- Carries rotor, brake hub and resolver rotor of a 400 W servo motor, and drives a pulley or reducer input at its front end.
- Stations in mm behind the mounting face:
  - Driven part: 12 h6 stub ending at -12, three M3 threads on a 7.5 mm circle.
  - Oil seal lips on the stub, -5.5 to -0.5.
  - Bearing 15 x 32 x 9 from 1.3.
  - Rotor core, 16 mm bore with a 3 mm wide tab, 14 to 51.1; a 2.5 mm balance disc at each end.
  - Brake hub, 13 mm bore, 56.3 to 63.8, on a 3 x 3 x 6 key.
  - Brake body, 13.6 mm bore, 67.2 to 82.2.
  - Bearing 10 x 30 x 9 from 82.25.
  - Loose sleeve, 10.1 mm bore and 13.5 mm outside, 91.25 to 96.5; it backs the resolver rotor against that bearing's inner ring.
  - Resolver rotor, 9.5 mm bore with a 2 mm tab, 96.5 to 101.5, clamped by an M4 end screw.
- Load at the stub's end: 245 N radial, 98 N axial, 3.8 Nm peak; 6,000 rpm.

Rotor core, brake hub, rear bearing and resolver rotor go on from the rear, so their seats step down that way: 16, 13, 10 and 9.5 mm. A 19 mm collar between front bearing and core gives both a shoulder.

I turn it from quenched and tempered 42CrMo4, harden the track under the seal lips and grind every seat between centres. Reliefs 0.9 mm wide and 0.2 mm deep let the wheel run out at the shoulders. The relief behind the stub is the weakest loaded section: 245 N × 12.5 mm on 11.6 mm gives 20 MPa in bending, far below what this steel bears.

Inside the brake the shaft is 12.6 mm, 0.5 mm clear all round, and still leaves a shoulder for the rear bearing. The tail stops at 101.2 mm, 0.3 mm short of the resolver rotor's face, so the end screw clamps the rotor and not the shaft. The M3 threads leave 0.75 mm of wall to the stub's outside; the given circle fixes that.

The model, in build123d:

```python
"""Shaft."""

import math
from build123d import *

PLATE_T = 3
MARK_ANGLE = 77
FRONT_BEARING = (15, 32, 9)  # 6002, which passes through the stator's bore
FRONT_BEARING_AT = 1.3
HOUSING_L = 58
STACK_AT = 14
DISC_T = 2.5
STUB_D, STUB_L = 12, 12  # h6
END_HOLES, END_CIRCLE, END_THREAD, END_THREAD_L, END_MOUTH, STUB_CENTRE = 3, 7.5, 3, 4.5, 0.15, 2.2  # M3, for the pulley or the reducer's input
STUB_END, SHOULDER_D, CORE_SEAT_D, HUB_SEAT_D, NECK_D = 0.5, 19, 16, 13, 12.6
TAIL_D, TAIL_AT, TAIL_LEAD_IN, SHAFT_END = 9.5, 92.2, 0.8, 101.2
TAIL_SCREW = 4
TAIL_THREAD_L = 7.3
JOURNAL_TIGHT = 0.005  # k5 in both bearings
RELIEF_W, RELIEF_DEPTH = 0.9, 0.2  # run-out for the grinding wheel
CORE_KEYWAY, HUB_KEYWAY, TAIL_KEYWAY = (3, 1.2), (3, 1.8), (2, 1)  # width and depth
KEY_L = 6
KEY_AT = 60.6
BRACKET_AT = PLATE_T + HOUSING_L
CHAMBER_L = 20
REAR_BEARING = (10, 30, 9)  # 6200
BRAKE_SPIGOT_L = 1.2
BEARING_FLOAT = 0.05  # gap between the brake's body and the rear bearing
HUB_AT = 56.3
HUB_L = 7.5
BRAKE_SEAT_AT = BRACKET_AT + CHAMBER_L
REAR_BEARING_AT = BRAKE_SEAT_AT + BRAKE_SPIGOT_L + BEARING_FLOAT
RESOLVER_AT = 96.5
CAP_SCREWS = {2.5: (0.45, 4.5, 2.5, 2), 3: (0.5, 5.5, 3, 2.5), 4: (0.7, 7, 4, 3), 5: (0.8, 8.5, 5, 4), 6: (1, 10, 6, 5)}


def polar(r, angle):
    return r * math.cos(math.radians(angle)), r * math.sin(math.radians(angle))


def slope(angle):
    return math.tan(math.radians(angle))


def tap_drill(d):
    return d - CAP_SCREWS[d][0]


def outline(points, plane=Plane.XY):
    """A polygon. A third number breaks that corner: a chamfer, or a radius if it is negative."""
    with BuildSketch(plane) as sketch:
        Polygon(*[p[:2] for p in points], align=None)
        for x, y, size in (p for p in points if len(p) > 2):
            corner = sketch.vertices().sort_by_distance((x, y, 0))[0]
            chamfer(corner, size) if size > 0 else fillet(corner, -size)
    return sketch.sketch


def half_section(points):
    """Half of a turned piece's section, from (radius, z) corners."""
    return outline(points, Plane.XZ)


def drilled(d, depth, thread=0, thread_depth=0, mouth=0, flat=False):
    """A blind hole down from z = 0, with the drill's point unless it is flat, its thread at the major diameter and a countersunk mouth."""
    r = (thread or d) / 2
    wall = [(r + mouth, 0), (r, -mouth)] if mouth else [(r, 0)]
    if thread:
        wall += [(r, -thread_depth), (d / 2, -thread_depth)]
    with BuildPart() as hole:
        revolve(half_section([(0, 0), *wall, (d / 2, -depth), (0, -depth - (0 if flat else d / 2 / slope(59)))]), Axis.Z)
    return hole.part


def tap_lead(d, flat=False):
    """How much deeper than its thread a hole is drilled; over a thin floor, a flat drill and a bottoming tap need less."""
    return (1.6 if flat else 3) * CAP_SCREWS[d][0]


def tapped(d, thread_depth, mouth=0, flat=False):
    return drilled(tap_drill(d), thread_depth + tap_lead(d, flat), d, thread_depth, mouth, flat)


HANGING = (Align.CENTER, Align.CENTER, Align.MAX)
SHOULDER_AT, CORE_SEAT_AT, NECK_AT = FRONT_BEARING_AT + FRONT_BEARING[2], STACK_AT - DISC_T, HUB_AT + HUB_L + 1
SHAFT_SEATS = [(STUB_D, -STUB_L, STUB_END, 1), (FRONT_BEARING[0] + JOURNAL_TIGHT, STUB_END, SHOULDER_AT, 1), (CORE_SEAT_D, CORE_SEAT_AT, HUB_AT, -1),
               (HUB_SEAT_D, HUB_AT, NECK_AT, -1), (REAR_BEARING[0] + JOURNAL_TIGHT, REAR_BEARING_AT, TAIL_AT, -1), (TAIL_D, TAIL_AT, SHAFT_END, -1)]
SHAFT_KEYWAYS = [(CORE_KEYWAY[0], CORE_SEAT_D / 2 - CORE_KEYWAY[1], STACK_AT - 0.3, HUB_AT + 0.5),
                 (HUB_KEYWAY[0], HUB_SEAT_D / 2 - HUB_KEYWAY[1], KEY_AT - (KEY_L - HUB_KEYWAY[0]) / 2, KEY_AT + (KEY_L - HUB_KEYWAY[0]) / 2),
                 (TAIL_KEYWAY[0], TAIL_D / 2 - TAIL_KEYWAY[1], RESOLVER_AT - 0.3, SHAFT_END)]
CENTRE_HOLE, CENTRE_HOLE_L, TAIL_CENTRE = 1.6, 4, 5  # 60 degree centres for grinding


def shaft_profile(stock=0.0):
    """The shaft's outline from the stub to the tail, with grinding stock on its seats."""
    stub, front, core, hub, rear, tail = (d / 2 + stock for d, *_ in SHAFT_SEATS)
    edge, neck = 0.3 + stock, NECK_D / 2
    return [(0, -STUB_L), (stub, -STUB_L, edge + 0.1), (stub, STUB_END), (front, STUB_END, edge), (front, SHOULDER_AT), (SHOULDER_D / 2, SHOULDER_AT), (SHOULDER_D / 2, CORE_SEAT_AT),
            (core, CORE_SEAT_AT), (core, HUB_AT, edge), (hub, HUB_AT), (hub, NECK_AT - 3 * (hub - neck)), (neck, NECK_AT), (neck, REAR_BEARING_AT), (rear, REAR_BEARING_AT),
            (rear, TAIL_AT - TAIL_LEAD_IN), (tail, TAIL_AT), (tail, SHAFT_END, edge), (0, SHAFT_END)]


def shaft_reliefs():
    """Diameter and front edge of the relief at each ground shoulder."""
    return [(d - 2 * RELIEF_DEPTH, end - RELIEF_W if way > 0 else start) for d, start, end, way in SHAFT_SEATS[:-1]]


with BuildPart() as shaft:
    revolve(half_section(shaft_profile()), Axis.Z)
    for d, start in shaft_reliefs():
        revolve(half_section([(d / 2, start), (d, start), (d, start + RELIEF_W), (d / 2, start + RELIEF_W)]), Axis.Z, mode=Mode.SUBTRACT)
    for width, floor, start, end in SHAFT_KEYWAYS:
        with BuildSketch(Plane((0, floor, (start + end) / 2), x_dir=(0, 0, 1), z_dir=(0, 1, 0))):
            SlotCenterToCenter(end - start, width)
        extrude(amount=CORE_SEAT_D / 2, mode=Mode.SUBTRACT)
    with Locations(*[Location((*polar(END_CIRCLE / 2, MARK_ANGLE + k * 360 / END_HOLES), -STUB_L), (180, 0, 0)) for k in range(END_HOLES)]):
        add(tapped(END_THREAD, END_THREAD_L, END_MOUTH), mode=Mode.SUBTRACT)
    with Locations(Location((0, 0, -STUB_L), (180, 0, 0))):
        add(drilled(CENTRE_HOLE, CENTRE_HOLE_L), mode=Mode.SUBTRACT)
        Cone(0, STUB_CENTRE / 2, STUB_CENTRE / 2 / slope(30), align=HANGING, mode=Mode.SUBTRACT)
    with Locations((0, 0, SHAFT_END)):
        add(tapped(TAIL_SCREW, TAIL_THREAD_L), mode=Mode.SUBTRACT)
        Cone(0, TAIL_CENTRE / 2, TAIL_CENTRE / 2 / slope(30), align=HANGING, mode=Mode.SUBTRACT)

result = shaft.part
```
